Twelve 18650 cells, each 18.4 × 65 mm, make the battery of a pool cleaner. They stand in two rows of six, pitched at 19.6 mm both ways, and are wired as six pairs in series, so neighbouring pairs point opposite ways. A holder is needed at each end of the cells. One design must serve both ends; 60,000 a year.

- Plus buttons are 6.6 mm across and 1.2 mm high. The can beside them is the minus pole.
- Nickel-plated straps, 0.3 mm thick, are welded across the cells' ends and reach 13.8 mm from the pack's middle plane.
- The pocket's floor and roof lie 3.0 mm from the cells' ends at the rear and 2.7 mm at the front, 17.5 mm from the middle plane. 2 mm foam pads, 84 mm long, go between.
- Two ribs, 1.8 mm wide, at 19.6 mm to each side of the pack's centre, reach from the front to 15.5 mm from the middle plane. They stop 1 mm short of the cells' ends, above and below.
- The cells weigh 0.55 kg; knocks reach 30 g. A cell may overheat.

A hot cell calls for a flame-retardant plastic, so the holder is PC-ABS V0, moulded as twelve joined sockets. Each is 18.6 mm across at its foot and 10 mm deep, with about 1 mm between cells.

Pairs alternate. Where a plus button comes through, the socket has a 1.15 mm floor with an 8.6 mm hole; the floor carries the cell's shoulder and keeps the strap off the can. Where a minus end lies, the socket is open for welding, and the can stands on a rail along the holder's edge. Turned over, the pattern matches the other end.

The rails start 14.6 mm from the middle, clear of the straps. They are 1.6 mm high at the rear and 1.3 mm at the front, so both pads are squeezed to about 1.4 mm. The outermost minus cells rest on only the last 2 mm of a rail, and rely on their welded strap as well. The pocket's ribs enter the hollows between the sockets, which locates the pack.

The model, in CadQuery:

```python
"""Cell holder. Twelve sockets; the cells' ends lie at z = 0. A minus end stands on a rail, and a plus end's shoulder on a floor that keeps the strap off the can."""

import math
import cadquery as cq

DRAFT = 0.7
CELL_D = 18.4
CELL_PITCH = 19.6
CELL_GROUPS = 6
HOLDER_WALL = 1.2
HOLDER_H = 10
STRAP_W = 8
PACK_RAIL_L = 86
BUTTON_D = 6.6
BUTTON_H = 1.2


def post(diameter, at, z0, z1, draft):
    """An upright pin of that diameter at z0, which narrows toward z1 by its draft."""
    height = z1 - z0
    end_radius = diameter / 2 - height * math.tan(math.radians(draft))
    return cq.Workplane(obj=cq.Solid.makeCone(diameter / 2, end_radius, height, cq.Vector(*at, z0)))


CELL_Y = [CELL_PITCH * (k - (CELL_GROUPS - 1) / 2) for k in range(CELL_GROUPS)]
CELL_SPOTS = [(s * CELL_PITCH / 2, y) for y in CELL_Y for s in (-1, 1)]
HOLDER_R, RAIL_IN, RAIL_T = CELL_D / 2 + HOLDER_WALL, CELL_PITCH / 2 + STRAP_W / 2 + 0.8, {-1: 1.6, 1: 1.3}  # rear and front rail follow the pocket's draft, and squeeze the pads by 30%
RAIL_OUT = CELL_PITCH / 2 + HOLDER_R + 0.1

holder = post(2 * HOLDER_R + 0.2, CELL_SPOTS[0], 0, HOLDER_H, DRAFT)
for at in CELL_SPOTS[1:]:
    holder = holder.union(post(2 * HOLDER_R + 0.2, at, 0, HOLDER_H, DRAFT))

for s in (-1, 1):
    rail = (
        cq.Workplane("XY", origin=(s * (RAIL_IN + RAIL_OUT) / 2, 0, 0))
        .rect(RAIL_OUT - RAIL_IN, PACK_RAIL_L)
        .extrude(-RAIL_T[s])
        .edges("|Z")
        .fillet(1.5)
    )
    holder = holder.union(rail)

for k, at in enumerate(CELL_SPOTS):
    plus_end = k // 2 % 2
    holder = holder.cut(post(CELL_D + 0.2, at, plus_end * (BUTTON_H - 0.05), HOLDER_H, -DRAFT))
    if plus_end:
        holder = holder.cut(cq.Workplane("XY", origin=(*at, 0)).circle(BUTTON_D / 2 + 1).extrude(BUTTON_H))

result = holder
```
